This shaft brings a valve drive's quarter turn up through a sealed switch box, to two switch cams and a position indicator. Heights count from the joint between the box's base and lid.

- Drive: a slot 4 mm wide and 4 mm deep, from −60 to −56.
- Bushes: 12 mm bore from −33 to −13 in the base, with both end faces free; 10 mm bore from 49 to 64 in the lid.
- Cams: two hubs, pushed apart by a spring, fill 1 to 26.5. Their bores narrow to 12.02 mm, with flats 10.07 mm apart, and they go on from above.
- Indicator: a socket from 73 to 89, 10.2 mm round, with flats that narrow from 6.4 mm apart at the mouth to 6.06 mm. It comes down with the lid, perhaps out of line, and has sloping faces at its mouth.

All flats lie parallel to the slot. The shaft must stay put when the lid comes off. It carries only the friction of seals and switch rollers. Water must not get in along it at either end (IP65). 3,000 a year.

Damp reaches the lower end of this shaft, so it is stainless, and 303 because nearly all the work is turning and milling. It is 148.3 mm long.

The lower part is 11.91 mm across and the spindle above it 9.91 mm. The hubs' flats are 10 mm apart on the shaft, so the hubs slide down over the spindle and stop on the shoulder where the flats begin. A clip above them takes the spring's push.

Two more clips, one at each end of the lower bush, hold the shaft in the base with about 0.5 mm of end play, so the lid lifts off alone. Inside each bush a groove takes an O-ring of 1.5 mm cord. The gap there is 1.2 mm, a squeeze of 20%.

The tang is 3.9 mm thick, which leaves about 0.5° of play either way in the slot, and it ends 0.7 mm above the slot's floor. The top narrows to a 1 mm chisel edge, which turns the indicator into line as the lid comes down.

The model, in build123d:

```python
"""Box shaft."""

from math import cos, pi, radians, tan
from build123d import *

CUT = Mode.SUBTRACT
BUSH_PLAY = 0.09
PCD = 180
LUGS = 8
LUG_R = 18
FLANGE_TOP = 168.5
BOTTOM = -48
TOP = 52
SOLE = BOTTOM - 2.5
PINION_TOP = TOP + 20
SLOT = 4
BRIDGE_TOP = 38
BOX_FEET = -38
LID_TOP = 64
SHAFT_D, SHAFT_AF, SPINDLE_D, SPINDLE_AF = 12, 10, 10, 6
TRIP_T = 9.5
TRIP_LIFT = 3.5
HUB_FLANGE = 1.5
HUB_Z, SPINDLE_FLAT, SHAFT_TOP, CHISEL = 1, LID_TOP + 8, LID_TOP + 25, 1
HUB_TOP = HUB_Z + 2 * (HUB_FLANGE + TRIP_T) + TRIP_LIFT
SHAFT_GROOVES = [(-34.5, 1.15, 4.5), (-24, 2, 4.8), (-12.95, 1.15, 4.5), (HUB_TOP + 0.05, 1.1, 4), (56, 2, 3.8)]
AXIS_Z = PCD / 2 * cos(pi / LUGS) + LUG_R
ACTUATOR_Z = AXIS_Z + FLANGE_TOP - SOLE
DECK_Z = ACTUATOR_Z + TOP
BOX_Z = DECK_Z + BRIDGE_TOP - BOX_FEET
TANG_END, TANG_H = ACTUATOR_Z + PINION_TOP - SLOT + 0.7 - BOX_Z, 5


def outline(points, mode=Mode.ADD):
    """A polygon in the open sketch; a third number rounds that corner."""
    with BuildSketch() as shape:
        Polygon(*[p[:2] for p in points], align=None)
        for x, y, r in (p for p in points if len(p) == 3):
            fillet(shape.vertices().sort_by_distance((x, y, 0))[0], r)
    add(shape.sketch, mode=mode)


def turned(points, plane=Plane.XZ, mode=Mode.ADD, arc=360):
    """Revolves (radius, height) points about the plane's y axis."""
    with BuildSketch(plane) as section:
        outline(points)
    revolve(section.sketch, Axis(plane.origin, plane.y_dir), arc, mode=mode)


def drafted(sketch, start, end, taper=0, plane=Plane.XY, mode=Mode.ADD):
    """Extrudes a sketch along the plane's normal; it narrows from start to end."""
    with BuildPart() as prism:
        extrude(sketch, abs(end - start))
        if taper:
            draft([f for f in prism.faces() if abs(f.normal_at().Z) < 0.5], Plane.XY, taper)
    solid = prism.part if end > start else prism.part.mirror(Plane.XY)
    add(plane.offset(start).location * solid, mode=mode)


def grooved(grooves, plane=Plane.XZ):
    for start, width, root in grooves:
        turned([(root, start), (root + 3, start), (root + 3, start + width), (root, start + width)], plane, CUT)


def block(xs, ys, zs, r=0, taper=0, mode=Mode.ADD):
    """A box between limits, its upright edges rounded; it narrows from zs[0] to zs[1]."""
    with BuildSketch() as plan:
        outline([(xs[i], ys[k], r)[:3 if r else 2] for i, k in ((0, 0), (1, 0), (1, 1), (0, 1))])
    drafted(plan.sketch, *zs, taper, mode=mode)


def shaft_profile():
    r, top = (SHAFT_D - BUSH_PLAY) / 2, (SPINDLE_D - BUSH_PLAY) / 2
    return [(r - 0.5, TANG_END), (r, TANG_END + 1), (r, HUB_TOP - 0.5), (top, HUB_TOP - 0.5), (top, SHAFT_TOP - 1), (top - 0.5, SHAFT_TOP)]


SHAFT_FLATS = [(SLOT - 0.1, TANG_END, TANG_END + TANG_H), (SHAFT_AF, HUB_Z, HUB_TOP), (SPINDLE_AF, SPINDLE_FLAT, SHAFT_TOP)]  # across, from, to

with BuildPart() as shaft:
    turned([(0, TANG_END), *shaft_profile(), (0, SHAFT_TOP)])
    grooved(SHAFT_GROOVES)
    for af, start, end in SHAFT_FLATS:
        for xs in ((af / 2, SHAFT_D), (-SHAFT_D, -af / 2)):
            block(xs, (-SHAFT_D, SHAFT_D), (start, end), mode=CUT)
    with BuildSketch(Plane.XZ):  # the chisel tip finds the indicator's socket
        outline([(CHISEL / 2, SHAFT_TOP), (CHISEL / 2 + 3, SHAFT_TOP - 3 / tan(radians(30))), (CHISEL / 2 + 3, SHAFT_TOP)])
        mirror(about=Plane.YZ)
    extrude(amount=SHAFT_D, both=True, mode=CUT)

result = shaft.part
```
